A robot mower's front caster needs the piece that joins its wheel to its upright swivel pin. Heights are from the ground. The wheel is 70 mm in diameter and 30 wide, with a hub 35.6 mm long, and must trail behind the swivel axis. It turns on a 7.8 mm pin with 44.6 mm between head and clip. The swivel pin, also 7.8 mm, turns with this part: a bush flange bears on it at 83 mm, a clip holds it from below at 72, and the pin ends at 68.6. The fixed arm above starts at 84. Wheel and all must swing within a radius of 58 mm. Jolts reach 75 N upward at the wheel, in mud and wet grass. 20,000 are wanted each year.

Two legs under a bridge hold the axle at both ends, which a one-sided arm would not. I mould it in glass-filled PA6; side pins in the mould form the axle holes.

The trail is 20 mm. With the 35 mm wheel radius the caster sweeps 55 mm, inside its 58. The end of the swivel pin clears the wheel by 2.6 mm.

The hub fills the 11 mm between bush and clip. A 75 N jolt at 20 mm gives 1.5 N m, and the pin presses on the ends of its bore with 6 x 1500 / (7.72 x 11²) = 10 MPa. Both pins are a light press in 7.72 mm bores, so they turn in the bushes and the wheel, not here. The legs taper from 4.2 mm at the bridge to 3 at their feet, and leave 1 mm beside the wheel's hub. The width of 44 mm fits the axle pin.

The model, in FreeCAD:

```python
"""Caster fork. Two trailing legs under a bridge, with a hub for the swivel pin."""

import math
import FreeCAD as App
import Part
from FreeCAD import Vector

THIN = 2.5
FINE_DRAFT = 0.7
PRESS = 0.08
TRAIL = 20
CASTER_D = 70
BRACKET_Z = 84
FORK_W, FORK_TOP, FORK_HUB_Z, FORK_HUB_D, FORK_LEG = 44, 79, 72, 16.6, 4.2
PIN_D = 7.8
FORK_BORE = PIN_D - PRESS
BUSH_FLANGE = 1


def tan(angle):
    return math.tan(math.radians(angle))


def polygon(points):
    return Part.Face(Part.makePolygon(points + points[:1]))


def turned(*profile):
    """A body of revolution about z through (radius, z)."""
    face = polygon([Vector(r, 0, z) for r, z in profile])
    return face.revolve(Vector(0, 0, 0), Vector(0, 0, 1), 360)


def seat(d, mouth, depth):
    """A straight bore for a bearing, bush, insert or pin, with its lead-in."""
    way = math.copysign(1, depth)
    return turned((0, mouth), (d / 2 + 0.4, mouth), (d / 2, mouth + 0.5 * way), (d / 2, mouth + depth), (0, mouth + depth))


def across(*profile):
    """A prism along x through (y, z), FORK_W to each side."""
    return polygon([Vector(-FORK_W, y, z) for y, z in profile]).extrude(Vector(2 * FORK_W, 0, 0))


axle, half, top = CASTER_D / 2, FORK_W / 2, BRACKET_Z - BUSH_FLANGE
lean = (FORK_TOP - axle) * tan(FINE_DRAFT)

side = [(-TRAIL - 9, axle - 9), (-TRAIL + 6, axle - 9), (14, FORK_TOP - 8), (14.3, FORK_TOP - THIN), (14.3, FORK_TOP), (-TRAIL - 11, FORK_TOP)]
fork = polygon([Vector(x, -FORK_W, z) for x, z in side]).extrude(Vector(0, 2 * FORK_W, 0))
lower = [e for e in fork.Edges if abs(e.CenterOfMass.z - (axle - 9)) < 1e-4 and e.Length > FORK_W]
fork = fork.makeFillet(6, lower)

outside = across((-half - lean, FORK_TOP), (-half + lean, 2 * axle - FORK_TOP), (half - lean, 2 * axle - FORK_TOP), (half + lean, FORK_TOP))
inside = across((FORK_LEG - half - lean, FORK_TOP - 4), (FORK_LEG - half - 2.6 * lean, 0), (half + 2.6 * lean - FORK_LEG, 0), (half + lean - FORK_LEG, FORK_TOP - 4))
fork = fork.common(outside).cut(inside)

hub = turned((0, FORK_HUB_Z), (FORK_HUB_D / 2 - 0.2, FORK_HUB_Z), (FORK_HUB_D / 2, FORK_TOP), (FORK_HUB_D / 2 - 0.2, top), (0, top))
fork = fork.fuse(hub).removeSplitter()
fork = fork.cut(seat(FORK_BORE, top, FORK_HUB_Z - top))
fork = fork.cut(Part.makeCylinder(FORK_BORE / 2, 2 * FORK_W, Vector(-TRAIL, -FORK_W, axle), Vector(0, 1, 0)))

result = fork.removeSplitter()
Part.show(result)
```
